This housing joins a servo motor's stator to its rear cover and carries the power connector. Distances run rearward from the stator joint; angles are from +X, with +Y up.

- Stator: 80 mm round register, 2.5 mm long; 6 mm pin at radius 44.5, 240°, entering 6 mm.
- Four M5 tie bolts, radius 43.5, at 30, 150, 210 and 330°; heads seat at 26.
- Rear cover on a 0.5 mm gasket at 40.5: 80 mm spigot, 4 mm long, entering 3.5 mm; M4 screws, radius 43.5, at 60, 120, 240 and 300°.
- Contact insert, 32.9 x 14.9 x 4, centred 53.5 above the axis, rear face at 20; sprung barbs reach 16.15 each side, 12 ahead of that face. Plug screws: M3, 24 each side.
- A 27.8 x 7 mm lead plug passes from inside to the insert.
- Earth: M4, radius 34, 120°, bare seat facing rearward at 22.
- 4.5 N m brake torque; oil, washing; 30,000 a year.

A connector box, bolt channels and an earth boss on one shell suit die casting in A380 at 30,000 a year. The walls are mostly 3 to 5 mm thick.

The die parts 20 mm behind the stator joint, in the plane of the connector's face. The body tapers both ways from there, and the insert's pocket opens rearward with the die.

Four pads, each about 8.5 mm wide, are bored to 80 mm for the stator, so no full ring has to be cut. The cover's spigot gets a bore at the other end. The tie bolts' heads sit in channels open to the rear, where a long key reaches them.

A 38 mm disc cutter, working from inside, opens a window 9 mm wide for the 7 mm lead plug. Two milled grooves catch the insert's barbs. The earth boss is spot-faced to 10 mm across and left bare for good contact.

CAD program (CadQuery, mm):

```python
"""Rear housing. Z = 0 is the stator joint, and the rear is toward -Z."""

from math import cos, radians, sin, tan
import cadquery as cq


def polar(r, *angles):
    return [(r * cos(radians(a)), r * sin(radians(a))) for a in angles]


def corners(x, y):
    return [(x, y), (-x, y), (-x, -y), (x, -y)]


HALF, RELIEF, RELIEF_R, EDGE_R = 45, 29.5, 6, 3  # a square whose corners are relieved for the mounting bolts
HOUSING_LEN = 40.5
SHEET = 0.5
SHELL = 3.5
STOCK = 0.5
DRAFT = 1
CORE_DRAFT = 2.2
PIN_DRAFT = 3
LEAD = 0.5  # lead-in chamfer of bores and spigots
PITCH = {2.5: 0.45, 3: 0.5, 4: 0.7, 5: 0.8, 6: 1}
CLEAR = {2.5: 2.7, 3: 3.4, 4: 4.5, 5: 5.5}
TIE_R = 43.5
TIE_ANGLES = (30, 150, 210, 330)
TIE_BOSS = 4.8
LOBE_R, PIN_R, PIN_D, PIN_OUT = 43.5, 44.5, 6, 6
TIES, PIN = polar(TIE_R, *TIE_ANGLES), polar(PIN_R, 240)  # the pin only clocks the stack
FREE_LOBES = polar(LOBE_R, 60, 120, 300)
COVER_SCREWS = FREE_LOBES + polar(LOBE_R, 240)
REGISTER_D, END_SHEETS, REGISTER_PAD_R, REGISTER_PAD_W, SLIP = 80, 5, 39.7, 10, 0.02
REGISTER = SHEET * END_SHEETS
REGISTER_DEPTH = REGISTER + 0.2
HOUSING_INSET, HOUSING_PARTING, WAIST_R = 0.5, -20, 39
BOX_HALF, BOX_TOP, BOX_FRONT, BOX_NOSE_R, BOX_EDGE_R, BOX_FOOT_R = 20, 63.5, -3, 4.5, 1.2, 2
CONTACT_Y, LUG_X, LUG_R, LUG_ROOT, LUG_T = 53.5, 24, 3.4, 7, 6.5
LUGS = [(-LUG_X, CONTACT_Y), (LUG_X, CONTACT_Y)]
POCKET, POCKET_STEP, POCKET_DEPTH, INSERT_T = (33, 15), (0.3, 1), 14.5, 4
CATCH_D, CATCH_W, CATCH_Z, CATCHES = 10, 2.5, 11.9, corners(11.4, 0.8)  # grooves for the insert's barbs, and the middles of their cutter
WINDOW_D, WINDOW_Y, WINDOW_Z, WINDOW_W = 38, 35.2, -15, 9  # cut by a disc mill from inside; the winding's plug passes through
SPIGOT_D, SPIGOT_LEN, TIE_SEAT, CORES_MEET = 80, 4, -26, -30
EARTH_ANGLE, EARTH_R, EARTH_BOSS, EARTH_FRONT, EARTH_FACE, EARTH_SPOT_D = 120, 34, 4.5, -15, -22, 10  # spot-faced and left bare; it faces the open rear
EARTH = polar(EARTH_R, EARTH_ANGLE)
COVER_THREADS = (14, 11.5)


def level(z):
    return cq.Workplane("XY", origin=(0, 0, z))


def outline(inset=0.0, z=0.0):
    """The body's section, drawn in by inset all round."""
    a, b = HALF - inset, RELIEF - inset
    section = (
        cq.Sketch()
        .rect(2 * a, 2 * b)
        .rect(2 * b, 2 * a)
        .clean()
        .vertices("not (>X or <X or >Y or <Y)")
        .fillet(RELIEF_R + inset)
        .reset()
        .vertices(">X or <X or >Y or <Y")
        .fillet(max(EDGE_R - inset, 1.5))
        .reset()
    )
    return level(z).placeSketch(section)


def turned(profile, spots=((0, 0),)):
    """Revolves a half section of (radius, z) about Z at each spot."""
    solid = cq.Workplane("XZ").polyline(profile).close().revolve(360, (0, 0), (0, 1)).val()
    return level(0).pushPoints(spots).eachpoint(lambda loc: solid.moved(loc))


def boss(spots, r, root, tip, draft):
    """Round bosses or core pins, of radius r at the root, that taper toward the tip."""
    return turned([(0, root), (r, root), (r - abs(tip - root) * tan(radians(draft)), tip), (0, tip)], spots)


def holes(spots, d, mouth, end):
    return boss(spots, d / 2, mouth, end, 0)


def drilled(spots, d, mouth, depth, thread=None, thread_depth=0):
    """Blind holes with a countersunk mouth and a drill's point; depth is negative toward -Z."""
    way, r = depth / abs(depth), (thread or d) / 2
    step = [(r, mouth + way * thread_depth), (d / 2, mouth + way * thread_depth)] if thread else []
    point = [(d / 2, mouth + depth), (0, mouth + depth + way * d / 2 * tan(radians(20)))]
    return turned([(0, mouth), (r + 0.3, mouth), (r, mouth + way * 0.3), *step, *point], spots)


def tapped(spots, size, mouth, depth, thread_depth):
    return drilled(spots, size - PITCH[size], mouth, depth, size, thread_depth)


def seat(d, mouth, depth):
    """A bored seat with its lead-in; depth is negative toward -Z."""
    return turned([(0, mouth), (d / 2 + LEAD, mouth), (d / 2, mouth + LEAD * depth / abs(depth)), (d / 2, mouth + depth), (0, mouth + depth)])


def register_pads(root, tip):
    """The four pads on the wall of a casting's room."""
    inner, outer = REGISTER_PAD_R - abs(tip - root) * tan(radians(CORE_DRAFT)), HALF - 1
    return (
        level(root)
        .polarArray((inner + outer) / 2, 0, 360, 4)
        .rect(outer - inner, REGISTER_PAD_W)
        .extrude(tip - root, taper=CORE_DRAFT)
    )


def lug_outline(z, half, root):
    """The two screw ears of the power connector."""
    tips = [(s * (LUG_X + LUG_R * cos(radians(60))), CONTACT_Y + t * LUG_R * sin(radians(60))) for s, t in corners(1, 1)]
    roots = [(s * half, CONTACT_Y + t * root) for s, t in corners(1, 1)]
    return (
        level(z)
        .moveTo(*tips[0])
        .lineTo(*roots[0])
        .lineTo(*roots[1])
        .lineTo(*tips[1])
        .threePointArc((-LUG_X - LUG_R, CONTACT_Y), tips[2])
        .lineTo(*roots[2])
        .lineTo(*roots[3])
        .lineTo(*tips[3])
        .threePointArc((LUG_X + LUG_R, CONTACT_Y), tips[0])
        .close()
    )


def power_pocket(z, inset=(0, 0)):
    pocket = (
        cq.Sketch()
        .rect(POCKET[0] - 2 * inset[0], POCKET[1] - 2 * inset[1])
        .vertices()
        .fillet(3 - inset[1])
        .reset()
    )
    return cq.Workplane("XY", origin=(0, CONTACT_Y, z)).placeSketch(pocket)


def rear_housing_casting():
    front, back, waist, top = STOCK, -HOUSING_LEN - STOCK, HOUSING_PARTING, HALF - HOUSING_INSET
    casting = outline(HOUSING_INSET, waist).extrude(front - waist, taper=DRAFT)

    # the connector box, its foot and its screw lugs
    box = (
        cq.Workplane("XY", origin=(0, top - 3, waist))
        .rect(2 * BOX_HALF, BOX_TOP - top + 3, centered=(True, False))
        .extrude(BOX_FRONT - waist, taper=DRAFT)
        .faces(">Z")
        .edges(">Y")
        .fillet(BOX_NOSE_R)
    )
    box = (
        box.edges()
        .filter(lambda e: abs(e.Center().x) > 10 and e.Center().y > top and e.Center().z > waist + 1)
        .fillet(BOX_EDGE_R)
    )
    casting = casting.union(box)
    casting = (
        casting.edges()
        .filter(
            lambda e: abs(e.Center().x) < BOX_HALF + 1
            and abs(e.Center().y - top) < 1
            and waist + 1 < e.Center().z < front - 1
        )
        .fillet(BOX_FOOT_R)
    )
    casting = casting.union(lug_outline(waist, BOX_HALF - 0.5, LUG_ROOT).extrude(LUG_T, taper=2))
    casting = casting.union(outline(HOUSING_INSET, waist).extrude(back - waist, taper=DRAFT))

    # the room inside, from both ends
    flare = tan(radians(CORE_DRAFT))
    room = (
        outline(HOUSING_INSET + SHELL, front)
        .extrude(waist - front, taper=CORE_DRAFT)
        .union(turned([(0, waist), (WAIST_R, waist), (WAIST_R + (waist - back) * flare, back), (0, back)]))
        .union(boss(TIES, 3.8, front, waist, CORE_DRAFT))
        .cut(boss(PIN, TIE_BOSS + 0.8, waist, front, CORE_DRAFT))
        .cut(register_pads(waist, front))
        .cut(boss(TIES, TIE_BOSS + 0.8, waist, TIE_SEAT, CORE_DRAFT))
    )
    for end in (EARTH_FRONT, EARTH_FACE - STOCK):
        room = room.cut(
            level(waist)
            .pushPoints(polar(EARTH_R + 5, EARTH_ANGLE))
            .slot2D(10 + 2 * EARTH_BOSS, 2 * EARTH_BOSS, EARTH_ANGLE)
            .extrude(end - waist, taper=PIN_DRAFT + 0.5)
        )
    casting = casting.cut(room)

    for a in TIE_ANGLES:
        casting = casting.cut(
            level(back)
            .pushPoints(polar(TIE_R - 4, a))
            .slot2D(8 + 10.1, 10.1, a)
            .extrude(TIE_SEAT - back, taper=2.5)
        )
    return (
        casting.cut(power_pocket(waist).extrude(INSERT_T, taper=PIN_DRAFT))
        .cut(power_pocket(waist, POCKET_STEP).extrude(POCKET_DEPTH, taper=2.5))
        .cut(boss(TIES, 2.5, TIE_SEAT, waist, 4))
        .cut(boss(PIN, PIN_D / 2 - 0.2, front, CORES_MEET, 2.5))
        .cut(boss(FREE_LOBES, 2.25, EARTH_FRONT, CORES_MEET, PIN_DRAFT))
        .cut(boss(COVER_SCREWS, 1.6, back, CORES_MEET, PIN_DRAFT))
    )


back = -HOUSING_LEN
catches = (
    level(HOUSING_PARTING + CATCH_Z)
    .pushPoints([(-CATCHES[0][0], CONTACT_Y), (CATCHES[0][0], CONTACT_Y)])
    .slot2D(2 * CATCHES[0][1] + CATCH_D, CATCH_D, 90)
    .extrude(CATCH_W)
)
housing = (
    rear_housing_casting()
    .intersect(level(back).box(4 * HALF, 4 * HALF, HOUSING_LEN, centered=(True, True, False)))
    .cut(seat(REGISTER_D, 0, -REGISTER_DEPTH))
    .cut(seat(SPIGOT_D + SLIP, back, SPIGOT_LEN + 0.5))
    .cut(holes([(0, WINDOW_Y)], WINDOW_D, WINDOW_Z, WINDOW_Z + WINDOW_W))
    .cut(catches)
    .cut(holes(TIES, CLEAR[5], HOUSING_PARTING, TIE_SEAT))
    .cut(drilled(PIN, PIN_D, 0, -PIN_OUT - 1))
    .cut(tapped(COVER_SCREWS, 4, back, *COVER_THREADS))
    .cut(holes(LUGS, 3, 0, HOUSING_PARTING))
    .cut(holes(EARTH, EARTH_SPOT_D, EARTH_FACE - 1, EARTH_FACE))
    .cut(holes(EARTH, 4, EARTH_FACE, EARTH_FRONT))
)

result = housing
```
